This is the wall-side longitudinal member of a wheeled printer platform, 670 mm long and 80 mm high; 200 are needed a year. Distances run from its front end and up from its underside. A 25 mm front stub axle crosses it at 92 mm, 30 mm up, and swings ±7° about a pivot 168 mm inboard of the member's middle; a pad inside, held by an M8 screw from above at 82 mm, rests on that axle. A 20 mm rear axle crosses at 610 mm, 30 mm up, and rises and falls 6.6 mm. On top stand a cabinet post, with an M8 draw screw at 260 mm and 8 mm guide pins 28 mm either side, and a mast foot, with four M6 screws from below at 306 and 374 mm, 18 mm apart across. Floor plate, end plugs and deck are screwed on. It may carry the machine's whole 900 N between the axles.

Axles must pass through the member while it still carries a mast, which suits a closed tube. I saw 80 × 40 × 4 mm 6063-T6 tube to length and mill the openings.

The front slot is 27 mm high, 1 mm clear above and below the stub. The swing needs about 72 mm of length; the slot is 150 mm long. The rear slot stands upright, 26 × 48 mm, and clears the axle by 1.4 mm at its lowest.

With 900 N at mid-span, 900 × 0.518 / 4 = 117 N m. At the mast's screw holes, the weakest section near mid-span, that is about 10 MPa.

The mast's screws go up through 6.6 mm holes in the top wall, so the bottom wall has 12 mm holes under them for screw and key. The post's draw screw needs more thread than a 4 mm wall gives, so its 11 mm hole takes a rivet nut. Guide-pin holes are 8.5 mm, loose enough to find. Floor and deck use M4 threads in the walls.

The part in FreeCAD (millimetres):

```python
"""Far beam, drawn where it sits in the machine: along y, with its front end at y = -260, its underside at z = 100 and its middle at x = 180."""

import FreeCAD as App
import Part
from FreeCAD import Vector

PX = Vector(1, 0, 0)
PZ = Vector(0, 0, 1)
NZ = Vector(0, 0, -1)
CLEARANCE = {5: 5.5, 6: 6.6, 8: 9}
LEAD_IN = 0.5
TUBE_T, WALL = 40, 4
RAIL_H = 40
FOOT_H = 10
RAIL_TOP = FOOT_H + RAIL_H
WHEEL_D = 160
AXLE_Z, FRONT_Y, REAR_Y = RAIL_TOP + WHEEL_D / 2, -168, 350
HALF = 200
PLATFORM_Y, PLATFORM_Z = (-260, 410), (100, 180)
BEAM_X = HALF - TUBE_T / 2
END_T = 16
STEER_SLOT_L, STEER_SLOT_H, LEVEL_SLOT_W, LEVEL_SLOT_H, LEVEL_SLOT_Z = 150, 27, 26, 48, 136
PAD_SCREW_Y = -178
POST_PIN_Y = 28
POST_PIN_HOLE = 8.5
RIVET_NUTS = {8: (11, 18, 10)}  # hole, length, thread length
MAST_Y = (40, 120)
MAST_WALL = 12
MAST_WALLS_Y = (MAST_Y[0] + MAST_WALL / 2, MAST_Y[1] - MAST_WALL / 2)


def about(middle, size):
    return middle - size / 2, middle + size / 2


def block(x, y, z):
    """A box between three spans."""
    return Part.makeBox(x[1] - x[0], y[1] - y[0], z[1] - z[0], Vector(x[0], y[0], z[0]))


def slot(x, y, z, width, height):
    """An upright slot with round ends, extruded along x."""
    r = width / 2
    low, high = z - height / 2 + r, z + height / 2 - r
    a, b = Vector(x[0], y - r, low), Vector(x[0], y + r, low)
    c, d = Vector(x[0], y + r, high), Vector(x[0], y - r, high)
    wire = Part.Wire([
        Part.Arc(a, Vector(x[0], y, low - r), b).toShape(),
        Part.LineSegment(b, c).toShape(),
        Part.Arc(c, Vector(x[0], y, high + r), d).toShape(),
        Part.LineSegment(d, a).toShape(),
    ])
    return Part.Face(wire).extrude(PX * (x[1] - x[0]))


def bores(shape, starts, way, d, depth):
    return shape.cut([Part.makeCylinder(d / 2, depth, p, way) for p in starts])


def seats(shape, starts, way, d, depth):
    """Bores with a lead-in chamfer."""
    shape = bores(shape, starts, way, d, depth)
    return shape.cut([Part.makeCone(d / 2 + LEAD_IN, d / 2, LEAD_IN, p, way) for p in starts])


UNDER, DECK_Z = PLATFORM_Z
BEAM_SCREWS = [Vector(BEAM_X, y, UNDER) for y in (-140, -40, 160, 270)]
BEAM_PLUG_SCREWS = [Vector(BEAM_X, y, UNDER) for y in (PLATFORM_Y[0] + END_T / 2, PLATFORM_Y[1] - END_T / 2)]
PAD_SCREWS = [Vector(BEAM_X, PAD_SCREW_Y, DECK_Z)]
DECK_BEAM_SCREWS = [Vector(BEAM_X, y, DECK_Z) for y in (150, 386)]
MAST_FOOT_SCREWS = [Vector(x, y, DECK_Z - WALL) for x in (171, 189) for y in MAST_WALLS_Y]

# The tube
x = about(BEAM_X, TUBE_T)
beam = block(x, PLATFORM_Y, PLATFORM_Z)
beam = beam.cut(block(about(BEAM_X, TUBE_T - 2 * WALL), PLATFORM_Y, (PLATFORM_Z[0] + WALL, DECK_Z - WALL)))

# The slots for the two axles
steer_slot = block(x, about(FRONT_Y, STEER_SLOT_L), about(AXLE_Z, STEER_SLOT_H))
corners = [e for e in steer_slot.Edges if abs(e.CenterOfMass.x - BEAM_X) < 0.01]
beam = beam.cut(steer_slot.makeFillet(6, corners))
beam = beam.cut(slot(x, REAR_Y, LEVEL_SLOT_Z, LEVEL_SLOT_W, LEVEL_SLOT_H))

# The post's rivet nut and pins
beam = seats(beam, [Vector(BEAM_X, 0, DECK_Z)], NZ, RIVET_NUTS[8][0], WALL)
beam = seats(beam, [Vector(BEAM_X, s * POST_PIN_Y, DECK_Z) for s in (-1, 1)], NZ, POST_PIN_HOLE, WALL)

# The screw holes
beam = bores(beam, PAD_SCREWS, NZ, CLEARANCE[8], WALL)
beam = bores(beam, BEAM_PLUG_SCREWS, PZ, CLEARANCE[5], WALL)
beam = bores(beam, BEAM_SCREWS, PZ, 4, WALL)
beam = bores(beam, DECK_BEAM_SCREWS, NZ, 4, WALL)

# The mast foot's screws, and the access to them from below
beam = bores(beam, MAST_FOOT_SCREWS, PZ, CLEARANCE[6], WALL)
beam = bores(beam, [Vector(p.x, p.y, UNDER) for p in MAST_FOOT_SCREWS], PZ, 12, WALL)

result = beam
Part.show(result)
```
